Two of these carry the spray tips of each drop leg, so 6,000 are needed a year. The inner end screws into a G1/4 port in an aluminium tee and seats on its flat face, the datum. An identical fitting comes from the opposite face, 28 mm away, and a gap of at least 5 mm must stay open between the two. The outer end is 11/16-16 UN male for standard tip nuts. It takes a strainer that needs a bore 12 mm wide and 24 mm deep, and whose 15 mm flange rests on the end face. Users change tips often, with gritty hands. The fitting sees 6 bar, 4 L/min, fertiliser, and knocks of up to 60 N at its outer end.

Threads that are undone often and dirty want a metal that doesn't gall, and 6,000 turned pieces a year want one that cuts fast. Brass C360 offers both, but fails on the fertiliser: ammonium in it corrodes brass, and can crack it where a tightened thread keeps it under stress. So the fitting is stainless steel 303, from 18 mm hexagon bar. That cuts more slowly, and can gall against stainless, so the tip nuts should be plastic.

The hexagon is 6 mm thick and pulls up against the tee's face. The inner end reaches 11 mm past it, so the two fittings stop 6 mm apart. Outside, 26 mm of length gives room for the strainer's bore, 12 mm wide and 24 mm deep. The end face is still 15.3 mm wide inside its lead-in, enough for the strainer's flange.

Beyond the strainer the bore narrows to 8 mm. Both threads end in 2.5 mm reliefs, so they can run up fully, and each relief leaves 1.6 mm of wall. At the inner one, 60 N x 26 mm over about 100 mm³ is 15 MPa.

Stainless against aluminium can corrode, so the joint gets anaerobic sealant, in the thread and under the hexagon. It goes on with activator, as it sets slowly on stainless.

The part in CadQuery (millimetres):

```python
"""Outlet nipple, stainless steel 303."""

from math import cos, radians, tan
import cadquery as cq

BSP_1_4 = (13.157, 1.337)
OUTLET = (17.463, 1.588)  # 11/16-16 UN, for standard spray tip nuts
RELIEF, PORT_NECK, OUTLET_NECK = 2.5, 11.2, 15.2  # width and diameters of the thread reliefs
DRILL_POINT = 140
HEX_CHAMFER, HEX_INSET = 30, 0.3  # the corners of every hexagon are turned off at this angle, from just inside the flats
NIPPLE_AF, NIPPLE_HEX, NIPPLE_OUT = 18, 6, 26
NIPPLE_IN, NIPPLE_BORE = 11, 8  # G1/4, drawn tight against its hexagon, with anaerobic sealant and activator
STRAINER_D, STRAINER_L = 12, 24  # takes a standard tip strainer with a 15 mm flange


def turned(points):
    """A solid of revolution about Z from (radius, z) corners."""
    return cq.Workplane("XZ").polyline(points).close().revolve(360, (0, 0, 0), (0, 1, 0))


def hex_corner(af, inset):
    """The cone that turns a hexagon's corners off: radius at the end face, radius clear of the corners, and its height."""
    r, clear = af / 2 - inset, 0.625 * af
    return r, clear, (clear - r) * tan(radians(HEX_CHAMFER))


def hexagon(af, z0, z1):
    """Hexagon bar with flats toward Y and its corners turned off at both ends."""
    r, clear, rise = hex_corner(af, HEX_INSET)
    bar = cq.Workplane("XY").workplane(offset=z0).polygon(6, af / cos(radians(30))).extrude(z1 - z0)
    return bar.intersect(turned([(0, z0), (r, z0), (clear, z0 + rise), (clear, z1 - rise), (r, z1), (0, z1)]))


def point(d):
    """The height of a drill's point."""
    return d / 2 / tan(radians(DRILL_POINT / 2))


def drilled(d, z0, z1):
    """A blind hole from z0 down to z1, with the drill's point."""
    return turned([(0, z0), (d / 2, z0), (d / 2, z1), (0, z1 - point(d))])


def male_end(size, length, relief, neck):
    """(radius, distance from the tip) along a male thread with its lead-in and the relief before its shoulder."""
    r, lead, end = size[0] / 2, round(0.7 * size[1], 1), length - relief
    return [(r - lead, 0), (r, lead), (r, end), (neck / 2, end), (neck / 2, length)]


def stub(outline, tip, sign):
    """A turned end whose tip lies at z = tip and points to sign."""
    return turned([(0, tip), *[(r, tip - sign * s) for r, s in outline], (0, tip - sign * outline[-1][1])])


NIPPLE_PORT_END = male_end(BSP_1_4, NIPPLE_IN, RELIEF, PORT_NECK)
NIPPLE_OUTLET_END = male_end(OUTLET, NIPPLE_OUT - NIPPLE_HEX, RELIEF, OUTLET_NECK)

nipple = (
    hexagon(NIPPLE_AF, 0, NIPPLE_HEX)
    .union(stub(NIPPLE_PORT_END, -NIPPLE_IN, -1))
    .union(stub(NIPPLE_OUTLET_END, NIPPLE_OUT, 1))
    .cut(cq.Workplane("XY", origin=(0, 0, -NIPPLE_IN)).circle(NIPPLE_BORE / 2).extrude(NIPPLE_IN + NIPPLE_OUT))
    .cut(drilled(STRAINER_D, NIPPLE_OUT, NIPPLE_OUT - STRAINER_L))
)

result = nipple
```
